At the rear of a closed 3 kW motor, a fan has to draw hall air of up to 40 °C through the cowl's end wall and drive it forward along the frame's cooling fins, at 1,420 rpm and in either sense of rotation; 3,000 are needed a year. It sits on a steel shaft end of 22.1 mm diameter; measured from the shaft's shoulder, a 6 x 6 x 25 mm key is centred at 14 mm, with its top 13.5 mm from the axis, and a circlip closes the seat at 28 mm. The bearing shield ends 7 mm short of the shoulder, while the cowl is 182 mm wide inside, narrows to 139 mm over its last 26 mm, and has its end wall 47.5 mm beyond the shoulder, with air holes up to 65 mm from the axis.

Because the motor runs both ways, the nine blades are straight and radial. A disc closes most of their back, so they draw from the grille and not from the shield. The blades reach 76 mm from the axis, which leaves 15 mm to the cowl for the air to turn forward.

Polypropylene is strong enough: the tips move at π x 0.152 x 1,420 / 60 = 11.3 m/s, and a ring at that speed carries only 900 x 11.3² = 0.11 MPa. Disc, blades and hub taper one way, so the fan is moulded in a single pull. 

A drafted bore would grip at one end only, so it is reamed straight to 22 mm, 0.1 mm under the shaft. The keyway takes the drive if the plastic relaxes. It would leave at most 1.2 mm of the round hub, so a pad thickens it to about 3 mm. The hub is 27.8 mm long, 0.2 mm short of the circlip.

The model, in build123d:

```python
"""Fan."""

from build123d import *

KEYS = {16: (5, 5, 20, 3, 2.3), 22: (6, 6, 25, 3.5, 2.8), 28: (8, 7, 18, 4, 3.3), 30: (8, 7, 32, 4, 3.3), 50: (14, 9, None, 5.5, 3.8),
        75: (20, 12, 50, 7.5, 4.9)}  # DIN 6885: width, height, length, depth in the shaft, depth in the hub
DRAFT = 1
FAN_SEAT = 22
FAN_HUB = 28
FAN_R, FAN_DISC, FAN_HIGH, FAN_WALL, FAN_PLAY, BLADES = 76, 68, 36, 2.5, 0.2, 9
UP = (Align.CENTER, Align.CENTER, Align.MIN)


def drafted(corners, radius, height, plane=Plane.XY, taper=DRAFT, edge=0):
    """A rounded outline, drawn up with draft; edge rounds its far rim."""
    with BuildPart() as body:
        with BuildSketch(plane) as outline:
            Polygon(*corners, align=None)
            fillet(outline.vertices(), radius)
        extrude(amount=height, dir=plane.z_dir, taper=taper)
        if edge:
            fillet(body.faces().sort_by(Axis(plane.origin, plane.z_dir))[-1].edges(), edge)
    return body.part


def rectangle(u0, u1, v0, v1):
    return [(u0, v0), (u1, v0), (u1, v1), (u0, v1)]


def fan_moulding():
    width, depth = KEYS[FAN_SEAT][0], KEYS[FAN_SEAT][4]
    hub, long = FAN_SEAT / 2 + 4, FAN_HUB - FAN_PLAY
    blade = [(hub - 1, 0), (FAN_R, 0), (FAN_R - 0.5, FAN_HIGH - 8), (FAN_R - 8, FAN_HIGH), (45, FAN_HIGH), (28, 12), (hub - 1, 12)]
    with BuildPart() as one:
        with BuildSketch(Plane.XZ):
            Polygon(*blade, align=None)
        extrude(amount=FAN_WALL, both=True)
        add(drafted(rectangle(0, FAN_R + 2, -1.2, 1.2), 0.8, FAN_HIGH, taper=0.6), mode=Mode.INTERSECT)
    with BuildPart() as fan:
        Cone(FAN_DISC, FAN_DISC - 0.2, FAN_WALL, align=UP)
        Cone(hub, hub - 0.5, long, align=UP)
        add(drafted(rectangle(0, hub + depth - 0.5, -width / 2 - 3, width / 2 + 3), 2, long))
        with PolarLocations(0, BLADES, 180 / BLADES):
            add(one.part)
        with BuildSketch():
            Circle(FAN_SEAT / 2 - 0.6)
            Rectangle(FAN_SEAT / 2 + depth, width, align=(Align.MIN, Align.CENTER))
        extrude(amount=long, taper=-0.5, mode=Mode.SUBTRACT)
    return fan.part


with BuildPart() as fan:
    add(fan_moulding())
    Hole(FAN_SEAT / 2)  # reamed straight, for a press fit

result = fan.part
```
